A gripper jaw swings on this pin, on two bushes of 12 mm bore with 20 mm flanges, and must stay free however hard the pin is tightened. From the jaw's middle plane, the pocket's walls lie 8.1 mm to each side; the near cheek has a 22 mm bore out to 12.8 mm and a 34 mm recess from there to its face at 19 mm, and the far cheek has a 12 mm bore with its floor at 10.3 mm, then an M8 x 1 thread to 19 mm. Hard stops load the pin with about 1.9 kN across its middle, coolant and grit are near, and two a gripper make 600 a year.

To leave the jaw free, the pin must clamp against one cheek only. Its journal is 23.3 mm long under the head and seats on the far bore's floor. The 6 mm head then sits flush outside and stays 0.2 mm off its recess.

A collar of 21.97 mm fills the near bore and ends level with the pocket's wall, so the bush flange bears on hardened steel. The journal is 11.97 mm, which gives 0.03 mm of play.

Taken as a beam across the 16.2 mm pocket, it sees 1900 × 16.2 / 4 = 7.7 N m, or 46 MPa. Wear matters more than strength, so it is 16MnCr5, turned, case hardened to 59 HRC and ground. Necks of 0.6 mm radius at both shoulders give the wheel room to run out. The head has a plain slot for tightening.

The model, in build123d:

```python
"""Pivot pin.

Z runs along the pin from under its head, 13 mm from the jaw's middle plane, and points out of the near cheek.
"""

from build123d import *

BREAK = 0.3                     # chamfer of small pieces
BLOCK_W = 38
PIVOT_D, HEAD_T = 12, 6
POCKET_W = 16.2
THRUST_BORE_D = 22                          # H7 in the near cheek, for the pivot pin's collar
PIVOT_SEAT_X = -10.3                        # floor of the plain bore in the far cheek, on which the journal seats
PIVOT_THREAD = 8
HEAD_D, HEAD_SLOT_W = 33.4, 1.5
HEAD_SLOT_DEEP = 2
JOURNAL_D, PIN_L = PIVOT_D - 0.03, 31.9
JOURNAL_L = BLOCK_W / 2 - HEAD_T - PIVOT_SEAT_X
PIN_RELIEF_D, PIN_RELIEF_W, NECK_R = 6.6, 1.5, 0.6
THRUST_D = THRUST_BORE_D - 0.03             # the collar, on whose face the near bush bears
THRUST_L = BLOCK_W / 2 - HEAD_T - POCKET_W / 2
HANGING = (Align.CENTER, Align.CENTER, Align.MAX)


def outline(points, plane=Plane.XY):
    """A sketch of straight lines."""
    with BuildSketch(plane) as sketch:
        with BuildLine():
            Polyline(*points, close=True)
        make_face()
    return sketch.sketch


def bush(bore, d, length, lead=BREAK):
    """A ring on Z with all four edges chamfered."""
    with BuildPart() as ring:
        with BuildSketch():
            Circle(d / 2)
            Circle(bore / 2, mode=Mode.SUBTRACT)
        extrude(amount=length)
        if lead:
            chamfer(ring.edges().filter_by(GeomType.CIRCLE), lead)
    return ring.part


def pin_outside(stock=0):
    """Radius and Z from the threaded end to the top of the head, with stock on the ground diameters."""
    t, j, c, h = PIVOT_THREAD / 2, JOURNAL_D / 2 + stock, THRUST_D / 2 + stock, HEAD_D / 2
    return [(PIN_RELIEF_D / 2, -PIN_L), (t, t - PIN_RELIEF_D / 2 - PIN_L), (t, -JOURNAL_L), (j - BREAK, -JOURNAL_L), (j, BREAK - JOURNAL_L),
            (j, -THRUST_L), (c - BREAK, -THRUST_L), (c, BREAK - THRUST_L), (c, 0), (h - BREAK, 0), (h, BREAK), (h, HEAD_T - BREAK), (h - BREAK, HEAD_T)]


with BuildPart() as pin:
    revolve(outline([(0, -PIN_L), *pin_outside(), (0, HEAD_T)], Plane.XZ), Axis.Z)
    with Locations((0, 0, -JOURNAL_L - PIN_RELIEF_W)):
        add(bush(PIN_RELIEF_D, PIVOT_D, PIN_RELIEF_W, 0), mode=Mode.SUBTRACT)
    with BuildSketch(Plane.XZ):
        with Locations((JOURNAL_D / 2, -THRUST_L - NECK_R), (THRUST_D / 2, -NECK_R)):
            Circle(NECK_R)
    revolve(axis=Axis.Z, mode=Mode.SUBTRACT)
    with Locations((0, 0, HEAD_T)):
        Box(2 * HEAD_D, HEAD_SLOT_W, HEAD_SLOT_DEEP, align=HANGING, mode=Mode.SUBTRACT)

result = pin.part
```
